Design the rear outer plate of a folding pocket knife, 50,000 a year; it carries the tool pins and hangs the knife from a split ring of 1 to 1.5 mm wire. With x toward the front edge and y up from the butt, 2.5 mm pins pass at (3.5, 95), (3.5, 10.3), (-10.5, 45.5) and (-6, 17.5), and whittling pulls the second and fourth apart along y with 625 N each. A grip scale ending at y = 105 is fixed to the outer face and the ring must clear it; thumbnails must reach tool nicks at (12.7, 46), (-9, 76) and (-11.7, 76) from this side, tool points near (-8, 90) need shielding, and the plate lives in a damp pocket.

The 625 N on a pin sets the sheet: at 0.8 mm the bearing stress is 625 / (2.5 x 0.8) = 310 MPa, which hard 301 stainless carries easily, and it resists damp.

The plate is blanked from strip, with the four 2.6 mm pin holes and the eye pierced at one station so that their spacing repeats. It is then polished and blackened.

The eye sits at (-0.7, 107). Its 3.4 mm hole starts just beyond the end of the scale and takes the 1.5 mm ring wire, and at least 1.2 mm of steel remains round it.

The front edge dips to about x = 9, which leaves the nick at x = 12.7 open to a nail. A long cutout in the back edge uncovers the other two nicks. Above it, a rounded lobe reaches out to about x = -9 and shields the tool points.

CAD program (CadQuery, mm):

```python
"""Rear liner."""

import cadquery as cq

LINER_T = 0.8
TOP, BOTTOM, BACK, ANCHOR = (3.5, 95), (3.5, 10.3), (-10.5, 45.5), (-6, 17.5)
PINS = [TOP, BOTTOM, BACK, ANCHOR]
HOLE_D = 2.6
BUTT = [(-15.2, 39, 60), (-12.3, 19.5, 100), (-5.1, 1.3, 8), (0.5, 0, 5), (7.4, 0.7, 7)]
FRONT_EDGE = [(11, 9, 40), (12.9, 18.6, 4), (9.7, 36, 130), (9, 57, 130), (11.6, 77, 100), (13, 85.1, 13),
              (11.3, 94.5, 25), (5.2, 102.5, 10)]
GUARD = [(-6, 99.5, 30), (-9.4, 93, 3.5), (-3.5, 86.7, 10)]
CUTOUT = [(-6.4, 68, 120), (-7.8, 55, 9), (-14.3, 50.9, 2.5)]
GUARD_PROUD = 0.6  # the steel stands proud of the grip scale round the tool points
STEEL_GUARD = [(x - GUARD_PROUD, y, r) for x, y, r in GUARD]
EYE, EYE_R, EYE_HOLE = (-0.7, 107), 3, 3.4
EYE_RIM = [(EYE[0] + x, EYE[1] + y, r) for x, y, r in [
    (2.1, -2, 0.4), (EYE_R, -0.9, 2.4), (EYE_R, EYE_R, 2.95), (-EYE_R, EYE_R, 2.95), (-EYE_R, -1.3, 2.9), (-1.7, -2.7, 0.4)]]
REAR_LINER = BUTT + FRONT_EDGE + EYE_RIM + STEEL_GUARD + CUTOUT


def outline(corners):
    """A face inside rounded corners."""
    points = [cq.Vector(x, y, 0) for x, y, _ in corners]
    sketch = cq.Sketch().face(cq.Wire.makePolygon(points, close=True))
    for x, y, radius in corners:
        sketch = sketch.vertices(cq.selectors.NearestToPointSelector((x, y, 0))).fillet(radius).reset()
    return sketch


def plate(corners, thickness, holes=()):
    """A pierced blank, centred on z = 0."""
    blank = cq.Workplane("XY").placeSketch(outline(corners)).extrude(thickness / 2, both=True)
    pins = cq.Workplane("XY").pushPoints(holes).circle(HOLE_D / 2).extrude(thickness, both=True)
    return blank.cut(pins)


eye_hole = cq.Workplane("XY").center(*EYE).circle(EYE_HOLE / 2).extrude(LINER_T, both=True)

result = plate(REAR_LINER, LINER_T, PINS).cut(eye_hole)
```
